A drone's battery pack is built up on this part before its case goes over from above. Twelve cells stand in front, and the fuse, the switch and the plug sit behind.

x forward, y left, z up, mm.

- Cell block with holders: x 52.3 to 143.7, y ±34.4, z −21 to 52.8. Cells weigh 840 g and press rearward with 68 N at touchdown.
- Case: inside faces at y ±34.5 and x 27.7 and 143.8. Its underside is at z −22.2 below the cells and −5 behind x 51. Its rear wall, x 26.5 to 27.7, is open from below for the plug and what carries it: y ±21.2 up to z 0.7, and y ±14.2 up to z 7.2.
- Four M5 terminals facing rearward at x 43: y −3.5 and 26.5 at z 39; y ±26.5 at z 2. They must be insulated from the cells.
- Plug: 28 wide, x 15 to 26.5, standing on z −5. Its ears rest at z 0.5, with 2.2 mm screws at y ±17.5. Two copper bars lead forward from it.
- 300 a year.

I treat this as a chassis, because the cells, fuse, switch and plug have to be joined before the case closes. It is a stepped piece in sintered PA12, which insulates and needs no tool.

A 1.2 mm floor lies under the cells. At x 51 a wall of the same thickness rises the full height of the cells and separates them from the terminals. Behind it a second floor, at z −5, covers the shallower part of the case.

The terminals are 10 mm posts on the wall, with 6 mm holes for M5 inserts. The holes stop at the wall, so 1.2 mm of nylon remains between the metal and the cells.

At the rear a 5.5 mm thick foot surrounds the plug and takes its two screws. I cut a channel through the foot's front for the copper bars. The edges sit 0.1 mm inside the case, for glue.

The part in CadQuery (millimetres):

```python
"""Battery lid. The pack's chassis: the floor under the cells, the wall that parts them from the terminals, and the foot that the plug is screwed to."""

import cadquery as cq

FIT = 0.1  # glue line round a bought part
PILOT = 1.7  # for 2.2 mm thread-forming screws
FLOOR_Z = (-7, -5)
BATTERY_ENDS, BATTERY_HALF, BATTERY_TOP, CASE_WALL = (26.5, 145), 35.7, 54, 1.2
CELL_D = 21.6
CELL_L = 70.2
CELL_PITCH = 22.6
COLUMNS = 4
HOLDER_RIM = 0.9
HOLDER_RIB = 1.8
TERMINAL_X = 43
TERMINAL_Y = 26.5
TERMINAL_Z = (2, 39)
TERMINAL_BOSS = 10
BATTERY_PLUG_X, BATTERY_PLUG_HALF, BATTERY_PLUG_H, PLUG_EAR_Y, PLUG_EAR_Z = (15, 26.5), 14, 12, 17.5, (5.5, 7.5)
FUSE_PITCH = 30


def block(x, y, z, r=0):
    """A box between three pairs of limits; r rounds its upright edges."""
    (x0, x1), (y0, y1), (z0, z1) = x, y, z
    box = cq.Workplane("XY", origin=(x0, y0, z0)).box(x1 - x0, y1 - y0, z1 - z0, centered=False)
    return box.edges("|Z").fillet(r) if r else box


def span(half):
    return (-half, half)


CELL_SEAT = CELL_D + 2 * FIT
HOLDER_SIZE = (COLUMNS - 1) * CELL_PITCH + CELL_SEAT + 2 * HOLDER_RIM
CELLS_X = BATTERY_ENDS[1] - CASE_WALL - FIT - HOLDER_SIZE / 2
CELL_TOP = BATTERY_TOP - CASE_WALL - HOLDER_RIB
BATTERY_STEP, BATTERY_BOTTOM = CELLS_X - HOLDER_SIZE / 2 - FIT - CASE_WALL, CELL_TOP - CELL_L - HOLDER_RIB - CASE_WALL
TERMINALS = [
    (TERMINAL_Y - FUSE_PITCH, TERMINAL_Z[1]),
    (TERMINAL_Y, TERMINAL_Z[1]),
    (TERMINAL_Y, TERMINAL_Z[0]),
    (-TERMINAL_Y, TERMINAL_Z[0]),
]
PLUG_EARS = [(sum(BATTERY_PLUG_X) / 2, y) for y in span(PLUG_EAR_Y)]
PLUG_FOOT = PLUG_EAR_Y + 3.5

y, low = BATTERY_HALF - CASE_WALL - FIT, FLOOR_Z[1]
terminal_plane = cq.Workplane("YZ", origin=(TERMINAL_X, 0, 0))

lid = (
    block((BATTERY_STEP, BATTERY_ENDS[1] - CASE_WALL - FIT), span(y), (BATTERY_BOTTOM, BATTERY_BOTTOM + CASE_WALL), 0.8)
    .union(block((BATTERY_STEP, BATTERY_STEP + CASE_WALL), span(y), (BATTERY_BOTTOM, CELL_TOP)))
    .union(block((BATTERY_ENDS[0] + CASE_WALL + FIT, BATTERY_STEP + 1), span(y), (low, low + CASE_WALL), 0.8))
    .union(block((BATTERY_PLUG_X[0] - CASE_WALL, BATTERY_ENDS[0] + 2 * CASE_WALL), span(PLUG_FOOT), (low, low + PLUG_EAR_Z[0]), 1))
    .cut(block((BATTERY_PLUG_X[0] - FIT, BATTERY_PLUG_X[1] + FIT), span(BATTERY_PLUG_HALF + FIT), (low, low + BATTERY_PLUG_H)))
    .cut(block((BATTERY_ENDS[0] - 1, TERMINAL_X), span(BATTERY_PLUG_HALF - 2), (low + CASE_WALL, 10)))
    .cut(cq.Workplane("XY", origin=(0, 0, low + PLUG_EAR_Z[1])).pushPoints(PLUG_EARS).circle(PILOT / 2).extrude(-10))
    .union(terminal_plane.pushPoints(TERMINALS).circle(TERMINAL_BOSS / 2).extrude(BATTERY_STEP + 0.5 - TERMINAL_X))
    .cut(terminal_plane.pushPoints(TERMINALS).circle(6 / 2).extrude(BATTERY_STEP - TERMINAL_X))  # M5 heat-set inserts
)

result = lid
```
